Your part takes the torque of a robot joint from its gear to the next link. All positions are z on the joint's axis, in mm; the gear lies on the + side.

- Gear ring: 85 diameter, face at z -52; sixteen M4 × 30 screws on a 77 circle, put in from the link side. An O-ring of 66 × 1.5 must keep the grease inside that circle.
- Front shaft bearing: 25 × 37 × 7, from z -59.5 to -52.5, free to slide on a 1.4 spring washer.
- Wire tube: 21 diameter, pressed in, its collar at z -70.
- Next link: twelve face teeth at z -65.5, 30° flanks, one tooth 3° wider, rim 96, neck 90, bore 85, 30° vee for a clamp from 2.2 behind the tooth plane.
- Fixed housing round it: 110 bore, narrowed to 107 by a slide ring from z -60 to -56.5.

Load 150 N m in twist or bending. 12,000 a year.

Almost every surface is round and shares one axis, so I turn it from 6061-T6, then mill the teeth and drill the holes.

A 7 mm web joins the gear's face to the toothed rim. The sixteen screw heads lie against it, inside the 85 mm bore. At 150 N m the screw circle sees 150 / 0.0385 = 3.9 kN. Sixteen screws at 3 kN each and a friction of 0.15 hold 7.2 kN, so no dowels are needed.

A recess 1.5 mm deep centres the gear ring. The O-ring's groove is 2.1 mm wide and 1.1 deep, which squeezes the cord by a quarter, and it ends 1.45 mm inside the screw holes.

The web holds the bearing with 0.02 mm of play, so the spring can move it. Below it, a 44 mm boss grips the tube over 9 mm. Outside, the flange steps down to 106.6 mm, 0.2 mm clear of the slide ring.

CAD program (CadQuery, mm):

```python
"""Large output flange."""

from math import cos, hypot, radians, sin, tan
import cadquery as cq

LEAD_IN = 0.4
SLIP = 0.02
CLEAR = {2: 2.4, 2.5: 2.9, 3: 3.4, 4: 4.5, 5: 5.5, 6: 6.6}
TEETH = 12
ODD_TOOTH = 3  # degrees by which one tooth and one gap are wider, so that two rims mesh in one position only
FLANK = 30  # of teeth and vee, from the plane of the rim
half = 5.5
coupling_bore, neck, rim, land, tip, root = 42.5, 45, 48, 2.2, 0.6, 0.9
SLIDE_WALL, SLIDE_LENGTH = 1.5, 3.5
GROOVE_WIDTH, GROOVE_DEPTH = 1.4, 0.75  # of the O-rings that close the gear's grease room, in cords
WAVE = 1.4  # working height of the spring that preloads the input bearings

end = -60
bore, gear_face = 55, -52  # gear unit, size 25
spline_r, output_circle = 42.5, 38.5
screw, output_screws = 4, 16
spline_ring = (66, 1.5)  # O-ring: bore and cord
floor, boss, boss_end = -59, 22, -70  # output flange
bearing = (25, 37, 7)
tube_d = 20
teeth_z = end - half
front_bearing_z = gear_face - 0.5 - bearing[2]
wave_z = front_bearing_z - WAVE


def lean(height, angle):
    return height * tan(radians(angle))


def broken(points):
    """A half section whose corners (r, z, c) are chamfered by c."""
    done = []
    for before, p, after in zip(points[-1:] + points[:-1], points, points[1:] + points[:1]):
        if len(p) == 2:
            done.append(p)
            continue
        for q in (before, after):
            share = p[2] / hypot(q[0] - p[0], q[1] - p[1])
            done.append((p[0] + (q[0] - p[0]) * share, p[1] + (q[1] - p[1]) * share))
    return done


def gap_spans():
    """Middle and width of each tooth gap, in degrees."""
    widths = [180 / TEETH + more for more in (ODD_TOOTH, *[0] * (TEETH - 2), -ODD_TOOTH)]
    return [(360 * k / TEETH + width / 2, width) for k, width in enumerate(widths)]


def gap_corners(width, z, inner, outer):
    """Corners of one tooth gap along x at height z. Its flanks are radial at z = 0, so that two like rims mesh."""
    half, inset = radians(width / 2), lean(-z, 90 - FLANK)
    side = [(r * cos(half) + inset * sin(half), r * sin(half) - inset * cos(half)) for r in (inner, outer)]
    return side + [(x, -y) for x, y in side[::-1]]


def tooth_gap(middle, width):
    """One tooth gap of the rim, whose teeth look down."""
    top = tip + 0.2
    plane = cq.Plane(origin=(0, 0, teeth_z + root), xDir=(cos(radians(middle)), -sin(radians(middle)), 0), normal=(0, 0, -1))
    return (
        cq.Workplane(plane)
        .polyline(gap_corners(width, -root, coupling_bore - 1, rim + 1)).close()
        .workplane(offset=root + top)
        .polyline(gap_corners(width, top, coupling_bore - 1, rim + 1)).close()
        .loft(ruled=True)
    )


seat, bearing_r, flange_r = tube_d / 2 + 0.5, (bearing[1] + SLIP) / 2, bore - 0.5
slide_r, step = bore - SLIDE_WALL - 0.2, end + SLIDE_LENGTH + 0.5  # clear of the slide ring
heel = land + lean(rim - neck, FLANK)
section = broken([
    (seat, boss_end, LEAD_IN), (boss, boss_end, LEAD_IN), (boss, floor), (coupling_bore, floor),
    (coupling_bore, teeth_z - tip), (rim, teeth_z - tip), (rim, teeth_z + land), (neck, teeth_z + heel), (neck, end),
    (slide_r, end, 0.3), (slide_r, step), (flange_r, step), (flange_r, gear_face + 1.5, LEAD_IN),
    (spline_r, gear_face + 1.5, LEAD_IN), (spline_r, gear_face),
    (bearing_r, gear_face, LEAD_IN), (bearing_r, wave_z), (seat, wave_z),
])
flange = cq.Workplane("XZ").polyline(section).close().revolve(360, (0, 0, 0), (0, 1, 0))

# O-ring's groove
groove_r, groove_half = sum(spline_ring) / 2, GROOVE_WIDTH * spline_ring[1] / 2
flange = flange.cut(
    cq.Workplane("XY", origin=(0, 0, gear_face))
    .circle(groove_r + groove_half)
    .circle(groove_r - groove_half)
    .extrude(-GROOVE_DEPTH * spline_ring[1])
)

for middle, width in gap_spans():
    flange = flange.cut(tooth_gap(middle, width))

flange = flange.cut(
    cq.Workplane("XY", origin=(0, 0, gear_face))
    .polarArray(output_circle, 0, 360, output_screws)
    .circle(CLEAR[screw] / 2)
    .extrude(floor - gear_face)
)

result = flange
```
